The plastic coupling that drives a juicer's basket needs a core to join it to the motor shaft. Datum is the coupling's lower face, with heights upward. The shaft is 7.98 mm across up to a shoulder at 5 mm; above that an M6 x 1 right-hand stub runs to 12 mm. The shaft turns anticlockwise seen from above. The coupling will be moulded round your part in a boss 17 mm across and 15.5 mm tall, and needs at least 2 mm of plastic beside and above you. Torque reaches 0.7 N m at up to 12,000 rpm, with 80 N of thrust downward. The basket's centre of mass is well above the joint, so it must run true. Some juice may get near. 100,000 a year.

Running true matters most, and a thread centres poorly. So I give the two jobs to two surfaces. The lowest 5 mm is an 8 mm plain bore that centres on the shaft's full diameter and takes the bending. The M6 thread above it takes only the torque, and the direction of rotation tightens it against the shaft's shoulder.

Free-cutting brass suits this. Bore, seat and thread are cut in one chucking, so they share an axis.

The outside is 11 mm across, which leaves 1.5 mm of brass round the bore and 3 mm of plastic outside. The length is 13 mm, 1 mm more than the stub needs. The thread is open at the top, under the plastic: round a plain core pin the melt would run into it and keep the insert off the shaft's shoulder. So I ask the coupling's designer for a core pin in the mould with a close-fitting M6 x 1 thread, 8 mm long, that fills the insert's from 5 mm up to the top face at 13 mm, and that is unscrewed afterwards. Below its thread the pin is plain and fits the 8 mm bore, so that the plastic is centred on the same surface as the shaft.

The outside is knurled to hold the torque: 0.7 N m at 5.5 mm radius is 127 N, spread over about 380 mm2. A groove 9.4 mm across and 2 mm wide fills with plastic and locks the insert endways. A 0.4 mm chamfer leads it onto the shaft.

The part in CadQuery (millimetres):

```python
"""Coupling insert, drawn upside down: its lower end is at z = 0 and its upper end at z = -13. Knurled outside. Its bore centres on the shaft's full diameter and takes the bending; the thread takes only the torque. The thread is open at the upper end: a threaded core pin fills it while the coupling is moulded."""

import cadquery as cq

SHAFT_D = 8
INSERT_R, INSERT_L, INSERT_THREAD, REGISTER_L, INSERT_GROOVE = 5.5, 13, 6, 5, (4.7, 7, 9)  # groove: radius, from, to


def insert_outline():
    r, low, high = INSERT_GROOVE
    return [(INSERT_R, 0), (INSERT_R, -low), (r, -low), (r, -high), (INSERT_R, -high), (INSERT_R, -INSERT_L)]


r, thread = SHAFT_D / 2, INSERT_THREAD / 2
bore = [(thread, -INSERT_L), (thread, -REGISTER_L), (r, -REGISTER_L), (r, -0.4), (r + 0.4, 0)]

result = (
    cq.Workplane("XZ")
    .polyline(insert_outline() + bore)
    .close()
    .revolve(360, (0, 0, 0), (0, 1, 0))
)
```
